Part: friction member of a dry slip clutch, two to a drive, 40 a year.

It turns with a spindle of 9.94 mm diameter that has two flats, 8.4 mm apart, and must slide freely along it. It rubs on the floor of a nylon drum. The floor has a raised ring from 18 to 22 mm radius, 0.5 mm high, and the drum's wall begins at 22 mm radius. A spring, 18 mm outside, presses the stack together with 430 N.

The clutch slips at 5.1 N m, shared equally by the two members. That happens only under overload, at 33 rpm or less. Axial room for each is 2 mm, which the stack needs filled. No grease gets there. The slip torque should stay steady over the years.

Each disc passes about 2.6 N m through two flats. The ends of a flat lie only 2.7 mm from its middle, so each flat takes 2.6 / (2 × 0.0027) = 480 N near its edge, over 2 mm of thickness. Soft aluminium would bruise there, so I use 7075, laser cut from 2 mm sheet.

The rubbing faces are tumbled to remove burrs and then hard anodised. Bare aluminium would smear on the nylon, and the torque would drift.

At 42 mm diameter the disc covers the raised ring from 18 to 21 mm radius and clears the drum's wall by 1 mm. Friction far from the axis gives the torque with less spring force, and the narrow ring keeps its radius well defined.

The hole follows the spindle: 10.2 mm across, with flats 8.6 mm apart. That 0.2 mm lets the disc slide after the spring as the nylon wears.

The part in CadQuery (millimetres):

```python
"""Clutch disc."""

import cadquery as cq

SPINDLE_FLAT = 4.2
CLUTCH_D, CLUTCH_T, CLUTCH_PLAY = 42, 2, 0.2
DRUM_BORE = 10

bore = (
    cq.Workplane("XY")
    .circle((DRUM_BORE + CLUTCH_PLAY) / 2)
    .extrude(CLUTCH_T)
    .intersect(
        cq.Workplane("XY")
        .rect(2 * SPINDLE_FLAT + CLUTCH_PLAY, CLUTCH_D)
        .extrude(CLUTCH_T)
    )
)

disc = cq.Workplane("XY").circle(CLUTCH_D / 2).extrude(CLUTCH_T).cut(bore)

result = disc
```
